A robot's depth camera looks out through a window in its chest. This part hangs the camera from a horizontal plate above, and must hold its aim while the robot drives. Datum: the plate's underside, on the robot's centre line; x right, y ahead, z up, in mm.

- Plate: 3 thick, with two 4.5 holes at (±22.5, 142). Screws come from above only; there is no access for a spanner below.
- Camera: 90 wide, 25 high, 25 deep, 75 g. Its flat back lies at y = 180, with two M3 threads at x = ±22.5, z = −78.5, screwed from behind.
- Indoors, inside a closed shell.
- 120 a year.

One bend joins the two faces, so this is an L of laser-cut DC01 steel, zinc plated. Its foot lies under the plate and its leg hangs down with its front face at y = 180.

Aim matters more than strength. The leg is 64 mm wide and 1.9 mm thick: I = 64 × 1.9³/12 = 37 mm⁴. Over 78.5 mm its stiffness is about 48 N/mm, so the camera's 0.74 N moves it under 0.02 mm. The foot adds some give, but the sheet is stiff enough without ribs.

Since no spanner fits below, the foot carries two M4 self-clinching nuts, and the screws drop in from above. The leg has plain 3.4 mm holes for the camera's M3 screws. It ends 12 mm below them, so it backs almost the camera's full height without showing beneath it.

The model, in FreeCAD:

```python
"""Depth bracket."""

import math
import FreeCAD as App
import Part
from FreeCAD import Vector

DISC_T = 3.04
BRACKET_T = 1.9
WALL = 3
CLEAR = {2.5: 2.9, 3: 3.4, 4: 4.5, 5: 5.5, 6: 6.6, 8: 9}  # ISO 273 medium holes
CLINCH = {4: 5.4, 5: 6.4}  # holes for self-clinching nuts
FLANGE_PLAY = 1.5
LOWER = [(266, 220), (260, 350), (233, 565), (188.5, 672)]
LOWER_TOP = LOWER[3][1]
WAIST_TOP = LOWER_TOP - WALL - FLANGE_PLAY
DEPTH_Y = 180
DEPTH_Z = 586
DEPTH_SCREWS = [(-22.5, 142), (22.5, 142)]


def holes(spots, d, depth, way):
    """Cylinders that go from the spots along way."""
    return [Part.makeCylinder(d / 2, depth, spot, way) for spot in spots]


def strip(start, corner, end, t, x):
    """The section of bent sheet at x, inside the outer corner (y, z), with a bend of one thickness inside."""
    y, z = corner
    cy, cz = y - 2 * t, z - 2 * t
    k = math.sqrt(0.5)

    def bend(r):
        return Part.Arc(Vector(x, cy, cz + r), Vector(x, cy + r * k, cz + r * k), Vector(x, cy + r, cz)).toShape()

    def line(a, b):
        return Part.LineSegment(Vector(x, *a), Vector(x, *b)).toShape()

    return Part.Face(Part.Wire([
        line((start, z), (cy, z)),
        bend(2 * t),
        line((y, cz), (y, end)),
        line((y, end), (y - t, end)),
        line((y - t, end), (y - t, cz)),
        bend(t),
        line((cy, z - t), (start, z - t)),
        line((start, z - t), (start, z)),
    ]))


t, z = BRACKET_T, DEPTH_Z - WAIST_TOP + DISC_T
bracket = strip(DEPTH_SCREWS[0][1] - 10, (DEPTH_Y, 0), z - 12, t, -32).extrude(Vector(64, 0, 0))
bracket = bracket.cut(holes([Vector(x, y, 0) for x, y in DEPTH_SCREWS], CLINCH[4], t, Vector(0, 0, -1)))
bracket = bracket.cut(holes([Vector(x, DEPTH_Y, z) for x, _ in DEPTH_SCREWS], CLEAR[3], t, Vector(0, -1, 0)))

result = bracket
Part.show(result)
```
